At the foot of a spraying column a turning tube carries a small gearbox that tilts two guns. This part joins the two.

Datum: the gearbox's top face and the tube's axis.

- Gearbox: round face of 64 mm, four M5 threads, 9 mm deep, on a 52 mm circle.
- Tube: steel, 24.98 mm outside, 15 mm inside, coming from above; its length can be cut to suit.
- A hexagon rod, 10 mm across flats, spins inside the tube and enters the gearbox.
- Torque 30 N m at the peak, in both directions and without play. About 6 kg hang within 0.1 m below, and a crash stop reaches 70 m/s².
- The gearbox must come off for service, with screws reached from above.
- Solvent mist; weight counts. 40 a year.

It hangs on the fastest part of the machine, so it is aluminium, 6061-T6, turned and bored from both ends.

A flange of 64 x 8 mm matches the gearbox. Four 5.5 mm holes on the 52 mm circle take M5 x 16 screws, which reach 8 mm into the 9 mm threads. Above it stands a hub of 38 mm; at that size the screw heads clear it by nearly 3 mm.

The hub's bore is 25.05 mm and 25 mm deep, one diameter, so the tube sits straight. A crash stop pulls sideways with 6 x 70 = 420 N, at most 42 N m, or about 10 MPa in the full hub. The tube's end rests on a shoulder, where the bore narrows to 20 mm and still passes the spinning rod.

Two opposite M5 countersunk screws, 22 mm up, lock hub and tube. Their cones centre themselves and take out the play that plain screws would leave. At 30 N m each carries 30 / 0.025 = 1,200 N. The shank stands clear in its 5.5 mm hole, so only the cone bears on the hub, 2.85 mm deep and 8.35 mm wide on average: 1,200 / (2.85 x 8.35) = 50 MPa, and somewhat more as the round hub trims the cone's rim. The aluminium yields at about 240 MPa.

CAD program (build123d, mm):

```python
"""Wrist flange."""

import math
from build123d import *

X, Y, Z = Vector(1, 0, 0), Vector(0, 1, 0), Vector(0, 0, 1)
ON_BASE = (Align.CENTER, Align.CENTER, Align.MIN)
SIDES = (-1, 1)


def circle(d, count=4, start=45):
    turns = [math.radians(start + k * 360 / count) for k in range(count)]
    return [(d / 2 * math.cos(a), d / 2 * math.sin(a)) for a in turns]


CLEAR = {3: 3.4, 4: 4.5, 5: 5.5, 6: 6.6, 8: 9, 10: 11}  # clearance holes; a hole at the screw's own size is tapped
PLAY = 0.05
LEAD_IN = 0.5
COUNTERSINK = {5: 11.2, 6: 13.4}
PULLEY_W = 20
HUB_L = 12
HUB_MID = PULLEY_W / 2 + HUB_L / 2
COLUMN_LOW = 1360
COLUMN_TOP = 2196
SWIVEL_D = 25
HUB_D = 38
BEARING_6005 = (25, 32, 47, 12)
SWIVEL_SEAT = 22.5
WAVE_SPRING = (25.4, 29.8, 3)
A_BELT_Z = COLUMN_TOP + 30
BELL_LOW = A_BELT_Z + PULLEY_W / 2
BELL_HUB = 20
SLEEVE_L = 23.5
SLEEVE_HUB = 14
SLEEVE_LOW = COLUMN_LOW + SWIVEL_SEAT - BEARING_6005[3] - WAVE_SPRING[2] - SLEEVE_L
TILT_Z = 1130
WORM_TOP = 50
WORM_FLANGE = 64
WORM_CIRCLE = 52
WRIST_FLANGE_T, WRIST_L = 8, 33
SWIVEL_LOW = TILT_Z + WORM_TOP + WRIST_FLANGE_T
SWIVEL_SCREW_Z = (SWIVEL_LOW + 14, SLEEVE_LOW + SLEEVE_HUB / 2, A_BELT_Z - HUB_MID, BELL_LOW + BELL_HUB / 2)


def spot(x, y, z, up=Z, along=None):
    """A place whose z points along up, and whose x points along along."""
    return Location(Plane((x, y, z), along or (Y if abs(up.X) > 0.9 else X), up))


def drill(points, way, d, depth):
    with Locations(*[spot(*p, up=way) for p in points]):
        Cylinder(d / 2, depth, align=ON_BASE, mode=Mode.SUBTRACT)


def drill_down(points, d, top, depth=None):
    drill([(x, y, top) for x, y in points], -Z, d, depth or top)


def revolved(profile):
    """profile: (diameter, z) points round the half section."""
    with BuildPart() as piece:
        with BuildSketch(Plane.XZ):
            Polygon(*[(d / 2, z) for d, z in profile], align=None)
        revolve(axis=Axis.Z)
    return piece.part


def stepped(outside, inside=()):
    """The outside and inside lines of a turned piece from steps (diameter, from, to), with every edge broken."""
    def line(steps, sign):
        points = []
        for k, (d, low, high) in enumerate(steps):
            for z, way, other in ((low, 1, k - 1), (high, -1, k + 1)):
                edge = not 0 <= other < len(steps) or sign * (d - steps[other][0]) > 2 * LEAD_IN
                points += [(d - sign * 2 * LEAD_IN, z), (d, z + way * LEAD_IN)][::way] if edge else [(d, z)]
        return points
    return line(outside, 1), line(inside, -1) or [(0, outside[0][1]), (0, outside[-1][2])]


def turned(lines):
    return revolved(lines[0] + lines[1][::-1])


def cross_screws(z, d):
    for s in SIDES:
        drill([(0, 0, z)], s * Y, d, HUB_D)


def hub_screws(z):
    """The cones of two countersunk screws fix a hub on the swivel tube without play."""
    sink = (COUNTERSINK[5] - CLEAR[5]) / 2
    cross_screws(z, CLEAR[5])
    with Locations(*[spot(0, s * HUB_D / 2, z, -s * Y) for s in SIDES]):
        Cone(COUNTERSINK[5] / 2, CLEAR[5] / 2, sink, align=ON_BASE, mode=Mode.SUBTRACT)


HUB_BORE = SWIVEL_D + PLAY
WRIST_LINES = stepped([(WORM_FLANGE, 0, WRIST_FLANGE_T), (HUB_D, WRIST_FLANGE_T, WRIST_L)], [(20, 0, WRIST_FLANGE_T), (HUB_BORE, WRIST_FLANGE_T, WRIST_L)])

with BuildPart() as flange:
    add(turned(WRIST_LINES))
    drill_down(circle(WORM_CIRCLE), CLEAR[5], WRIST_FLANGE_T)
    hub_screws(SWIVEL_SCREW_Z[0] - TILT_Z - WORM_TOP)

result = flange.part
```
